- Front bumper of a robotic mower (10.5 kg, 0.4 m/s). It meets obstacles before the shell does and passes the push to it.
- Datum: ground under the rear axle's middle; x rearward, z up, mm.
- The shell's lip, at z 146, runs through (-410, 0), (-407, ±57), (-397, ±110), (-372, ±150), (-328, ±177) and (-270, ±190). From x -268 its edge slants down to x -206, z 48.
- Six M4 threaded bosses face down at z 146: (-384, ±96), (-369, ±130), (-279, ±176).
- Dock prongs, 40 wide and 4 thick, enter along x at y ±39, upper faces at z 128.
- Lamp strips, 2.5 thick, lie 1.5 inside the lip from x -377 to -273, z 137 to 146.
- Casters sweep 63 radius about (-312, ±112). The bumper floats 5 with the shell and must clear them.
- Sun and rain; no paint shop. 20,000 a year.

It must take knocks and sunlight unpainted, so I mould it in ASA, coloured through, with a 3.5 mm wall, 4.7 mm at the raised panel and 2.3 mm at the lowest edge. At the front it stands 14 mm ahead of the lip, so an obstacle touches it first.

A flange under the lip carries ears round six 4.5 mm holes, and M4 screws come up from below, out of sight. The ends stop 0.5 mm short of the shell's slanting edge.

Each prong gets a slot of 60 × 25 mm, which leaves 10 mm either side for a crooked approach. Both slots lie along x, so one slide in the mould forms them. At the corners the wall opens upward for the lamp strips. Only a flange about 8.5 mm wide remains behind each lamp, and that is the weakest place in a corner knock.

Round the casters the wall bulges outward, which leaves about 7 mm at rest and 2 mm when the shell has floated fully.

The part in CadQuery (millimetres):

```python
"""Bumper."""

import math
import cadquery as cq

SIDES = (-1, 1)
BODY_WALL = 3.5  # shell and bumper
TRIM_WALL = 2.5  # floor under the prongs' slots; their side walls start 0.5 thinner
SEAM = 0.5
M4_CLEAR = 4.5
GLUE = 0.1
SHELL_NET = [
    [(-413, 0, 30), (-412, 0, 90), (-411, 0, 142), (-410, 0, 160), (-408, 0, 166), (-402, 0, 172), (-392, 0, 183), (-382, 0, 191), (-369, 0, 194), (-346, 0, 197)],
    [(-410, 58, 30), (-409, 58, 90), (-408, 58, 142), (-407, 57, 160), (-405, 57, 166), (-400, 55, 172), (-390, 49, 184), (-380, 44, 191), (-367, 38, 194), (-346, 27, 197)],
    [(-401, 114, 30), (-400, 113, 90), (-399, 112, 142), (-397, 111, 160), (-396, 111, 168), (-391, 108, 175), (-383, 100, 186), (-373, 89, 194), (-361, 73, 198), (-341, 52, 201)],
    [(-378, 155, 30), (-377, 154, 90), (-376, 152, 142), (-374, 150, 162), (-373, 149, 171), (-367, 144, 187), (-357, 133, 206), (-348, 118, 215), (-340, 95, 212), (-327, 65, 212)],
    [(-333, 182, 30), (-332, 181, 90), (-331, 179, 142), (-330, 177, 164), (-328, 173, 182), (-324, 166, 208), (-315, 153, 234), (-307, 128, 243), (-301, 101, 229), (-297, 72, 229)],
    [(-271, 195, 30), (-271, 194, 90), (-271, 192, 142), (-270, 190, 171), (-269, 184, 197), (-267, 177, 230), (-263, 165, 258), (-257, 133, 266), (-254, 105, 244), (-253, 74, 243)],
    [(-205, 196, 30), (-205, 195, 90), (-205, 192, 142), (-205, 190, 178), (-205, 185, 209), (-205, 182, 244), (-205, 172, 277), (-202, 136, 281), (-201, 105, 253), (-201, 75, 252)],
    [(-139, 196, 30), (-139, 195, 90), (-139, 192, 142), (-139, 189, 182), (-140, 186, 218), (-142, 181, 255), (-143, 172, 287), (-143, 140, 287), (-143, 104, 262), (-143, 73, 263)],
    [(-68, 197, 30), (-68, 195, 90), (-68, 192, 142), (-68, 189, 185), (-69, 187, 221), (-70, 182, 252), (-72, 170, 280), (-73, 141, 282), (-73, 102, 271), (-74, 69, 273)],
    [(4, 199, 30), (4, 197, 90), (4, 195, 142), (4, 192, 184), (3, 189, 218), (1, 184, 247), (-1, 170, 274), (-2, 137, 279), (-7, 97, 273), (-16, 65, 276)],
    [(67, 200, 30), (67, 198, 90), (67, 197, 142), (66, 195, 185), (65, 193, 215), (61, 187, 241), (54, 169, 271), (45, 135, 280), (31, 90, 273), (15, 56, 275)],
    [(104, 201, 30), (103, 199, 90), (102, 198, 142), (101, 196, 185), (99, 195, 214), (93, 185, 237), (83, 162, 267), (72, 128, 280), (54, 77, 273), (32, 44, 273)],
    [(118, 168, 30), (117, 167, 90), (116, 166, 142), (115, 165, 186), (113, 164, 215), (107, 156, 239), (100, 138, 267), (87, 107, 282), (65, 58, 274), (39, 30, 272)],
    [(141, 89, 30), (140, 89, 90), (139, 88, 142), (138, 87, 186), (135, 86, 216), (129, 83, 241), (120, 74, 268), (103, 58, 283), (72, 32, 277), (43, 16, 274)],
    [(149, 0, 30), (148, 0, 90), (147, 0, 142), (146, 0, 186), (142, 0, 216), (137, 0, 242), (127, 0, 269), (108, 0, 284), (75, 0, 279), (45, 0, 275)],
]
SKIRT_Z = 48
LIP_Z = 146
LIP_STATION = 2  # the ring of the net that runs along the lip
BUMPER_SEAM = [(-268, LIP_Z), (-206, SKIRT_Z)]  # its slanting ends, seen from the side
BUMPER_BOSSES = [(-384, 96), (-369, 130), (-279, 176)]
BUMPER_FOOT = [(0, 11.6, 40), (2.2, 11.6, 40), (3, 7.6, 40), (4, 4.6, 40), (5, 2.6, 40), (6.5, 2.2, 40)]
BUMPER_CREASE = [(0, 13, 64), (2.2, 13, 64), (3, 9, 64), (4, 6, 64), (5, 4, 64), (6.5, 3.6, 64)]
BUMPER_EDGE = [(0, 9.5, 97), (1.4, 9.5, 99), (2.25, 7.5, 131), (3, 5, 131), (4, 3.4, 131), (5, 1.6, 132), (6.5, 1.2, 132)]
BUMPER_LEDGE = [(0, -11, 114), (1.25, -11, 115), (2.25, -3, 137), (3, -1.5, 137), (6.5, -1.5, 137)]
BUMPER_TOP = [(0, -12, LIP_Z), (1.25, -12, LIP_Z), (2.25, -3.5, LIP_Z), (3, -2, LIP_Z), (6.5, -2, LIP_Z)]
BUMPER_FLANGE = 17
PANEL_PROUD = 1.2
PANEL_FRONT = [(0, 89), (84, 91), (128, 121), (210, 121)]  # its top edge seen from the front; the first point is unused, and the middle runs straight at 91
PANEL_END = [(-316, 122), (-276, 65)]
CHIN_Z, CHIN_Y = 60, (94, 116)
TEETH_Y, TOOTH_W, TOOTH_H = (15, 45, 75), 14, 3.5
SLOT_Y, SLOT_Z, SLOT_END_X = (9, 69), (118, 143), -381  # for the dock's prongs
STRIP_ENDS = (2.85, 4.95)
STRIP_Z = 137


def across(half):
    """A whole outline, from the corners (y, z) of its +y half."""
    return list(half) + [(-y, z) for y, z in half[::-1]]


def pairs(spots):
    return [(x, s * y) for x, y in spots for s in SIDES]


def lean(height, angle):
    return height * math.tan(math.radians(angle))


def weights(t):
    k = math.floor(t)
    t -= k
    return zip(range(k - 1, k + 3), ((1 - t) ** 3 / 6, (3 * t**3 - 6 * t * t + 4) / 6, (-3 * t**3 + 3 * t * t + 3 * t + 1) / 6, t**3 / 6))


def control(i, j):
    x, y, z = SHELL_NET[abs(i)][j]
    return x, y if i >= 0 else -y, z


def shell_point(u, v):
    """The cubic B-spline of the net at station u and ring v."""
    terms = [(a * b, control(i, j)) for i, a in weights(u) for j, b in weights(v)]
    return cq.Vector(*(sum(w * p[k] for w, p in terms) for k in range(3)))


def shell_spot(u, v):
    """A point of the surface, and its outward normal."""
    along, up = shell_point(u + 0.02, v) - shell_point(u - 0.02, v), shell_point(u, v + 0.02) - shell_point(u, v - 0.02)
    return shell_point(u, v), up.cross(along).normalized()


def opposite(p):
    return cq.Vector(p.x, -p.y, p.z)


def lip_line(table, out=0.0, up=0.0, ends=None):
    """Points round the right half of the nose, from a table of (station, standing out from the lip, height)."""
    def at_station(u, k):
        u = min(abs(u), table[-1][0])
        a, b = next(p for p in zip(table, table[1:]) if u <= p[1][0])
        return a[k] + (b[k] - a[k]) * (u - a[0]) / (b[0] - a[0])

    first, last = ends or (0, table[-1][0])
    line, steps = [], round(8 * (last - first))
    for u in (first + (last - first) * k / steps for k in range(steps + 1)):
        p, n = shell_spot(u, LIP_STATION)
        reach, z = (sum(at_station(u + d, k) for d in (-0.08, 0, 0.08)) / 3 for k in (1, 2))
        line.append(cq.Vector(p.x, p.y, z + up) + cq.Vector(n.x, n.y, 0).normalized() * (reach + out))
    return line


def curve(points):
    return cq.Edge.makeSpline(points, parameters=list(range(len(points))))


def nose_band(*lines):
    """The solid inside lines that run round the nose, one above the other."""
    rings = [[opposite(p) for p in line[:0:-1]] + line for line in lines]
    wires = [cq.Wire.assembleEdges([curve(r), cq.Edge.makeLine(r[-1], r[0])]) for r in rings]
    return cq.Workplane(obj=cq.Solid.makeLoft(wires, True))


def at_height(table, z):
    return [(u, out, z) for u, out, _ in table]


def through(corners, r):
    """A side view's outline, carried across the whole mower; its first corner is rounded by r."""
    x, z = corners[0]
    return (
        cq.Workplane("XZ", origin=(0, 230, 0))
        .polyline(corners).close()
        .extrude(460)
        .edges("|Y")
        .edges(cq.selectors.NearestToPointSelector((x, 0, z)))
        .fillet(r)
    )


def ahead_of_seam(gap):
    (x0, z0), (x1, z1) = BUMPER_SEAM
    low = z1 + (z1 - z0) / 2
    return through([(x0 - gap, z0), (x1 + (x1 - x0) / 2 - gap, low), (-460, low), (-460, z0)], 9)


def bumper_room(wall):
    """The bumper's inside, wall within its face."""
    down = -wall * 0.55
    return nose_band(
        lip_line(at_height(BUMPER_CREASE, 20), 0.7 - wall),
        lip_line(BUMPER_CREASE, -wall),
        lip_line(BUMPER_EDGE, -wall, down),
        lip_line(BUMPER_LEDGE, -wall, down),
        lip_line(BUMPER_TOP, -wall, -wall),
    )


def slot_walls(side):
    """The block left standing in the room round a slot."""
    z0 = SLOT_Z[0] - TRIM_WALL
    low = TRIM_WALL - 0.5
    high = low + lean(LIP_Z - z0, 0.6)
    return (
        cq.Workplane("YZ", origin=(-430, 0, 0))
        .polyline([
            (side * (SLOT_Y[0] - low), z0),
            (side * (SLOT_Y[1] + low), z0),
            (side * (SLOT_Y[1] + high), LIP_Z),
            (side * (SLOT_Y[0] - high), LIP_Z),
        ])
        .close()
        .extrude(SLOT_END_X + 430)
    )


def slot(side):
    width, height = SLOT_Y[1] - SLOT_Y[0], SLOT_Z[1] - SLOT_Z[0]
    depth = SLOT_END_X + 1 + 420
    less = lean(depth, 0.6)
    mouth = cq.Sketch().rect(width, height).vertices().fillet(1.5)
    end = cq.Sketch().rect(width - 2 * less, height - 2 * less).vertices().fillet(1.5 - less)
    return (
        cq.Workplane("YZ", origin=(-420, side * sum(SLOT_Y) / 2, sum(SLOT_Z) / 2))
        .placeSketch(mouth, end.moved(cq.Location(cq.Vector(0, 0, depth))))
        .loft(ruled=True)
    )


def under_chin():
    teeth = [p for y in TEETH_Y for p in ((y - TOOTH_W / 2 - 1, CHIN_Z), (y - TOOTH_W / 2, CHIN_Z - TOOTH_H), (y + TOOTH_W / 2, CHIN_Z - TOOTH_H), (y + TOOTH_W / 2 + 1, CHIN_Z))]
    edge = [*teeth, (CHIN_Y[0], CHIN_Z), (CHIN_Y[1], SKIRT_Z), (230, SKIRT_Z), (230, 0)]
    return cq.Workplane("YZ", origin=(-460, 0, 0)).polyline(across(edge)).close().extrude(360)


def strip_band(inner, outer, z0, z1):
    """A band along the right corner of the nose, between two distances from the lip."""
    a, b = (lip_line([(0, out, z0), (7, out, z0)], ends=STRIP_ENDS) for out in (inner, outer))
    ring = cq.Wire.assembleEdges([curve(a), cq.Edge.makeLine(a[-1], b[-1]), curve(b[::-1]), cq.Edge.makeLine(b[0], a[0])])
    return cq.Solid.extrudeLinear(ring, [], cq.Vector(0, 0, z1 - z0))


def bumper_opening(z0, z1):
    """The hole in the bumper's top flange, round the ears for its screws."""
    reach = [(0, -30), (1.3, -30), (1.6, -BUMPER_FLANGE - 2), (3, -BUMPER_FLANGE), (7, -BUMPER_FLANGE)]
    ears = cq.Workplane("XY", origin=(0, 0, z0)).pushPoints(pairs(BUMPER_BOSSES)).circle(13 / 2).extrude(z1 - z0)
    return nose_band(*(lip_line([(u, out, z) for u, out in reach]) for z in (z0, z1))).cut(ears)


def make_bumper():
    front = cq.Workplane("YZ", origin=(-460, 0, 0)).polyline(across([(210, 50), *PANEL_FRONT[:0:-1]])).close().extrude(260)
    panel = (
        nose_band(lip_line(BUMPER_CREASE, PANEL_PROUD, 0.6), lip_line(BUMPER_EDGE, PANEL_PROUD), lip_line(at_height(BUMPER_TOP, 140)))
        .intersect(front)
        .intersect(through([PANEL_END[0], (-460, PANEL_END[0][1] + 3), (-460, 50), (PANEL_END[1][0] + 10, 50)], 3))
    )

    room = bumper_room(BODY_WALL)
    for s in SIDES:
        room = room.cut(slot_walls(s))

    bumper = (
        nose_band(*(lip_line(t) for t in (BUMPER_FOOT, BUMPER_CREASE, BUMPER_EDGE, BUMPER_LEDGE, BUMPER_TOP)))
        .union(panel)
        .intersect(ahead_of_seam(SEAM))
        .cut(under_chin())
        .cut(room)
    )
    for s in SIDES:
        bumper = bumper.cut(slot(s))

    lamp_window = strip_band(-8.5, 3, STRIP_Z + GLUE, LIP_Z + 1)
    screws = cq.Workplane("XY", origin=(0, 0, LIP_Z)).pushPoints(pairs(BUMPER_BOSSES)).circle(M4_CLEAR / 2).extrude(-BODY_WALL - 1)
    return (
        bumper
        .cut(bumper_opening(LIP_Z - BODY_WALL - 1, LIP_Z + 1))
        .cut(cq.Workplane(obj=lamp_window))
        .cut(cq.Workplane(obj=lamp_window.mirror("XZ")))
        .cut(screws)
    )


result = make_bumper()
```
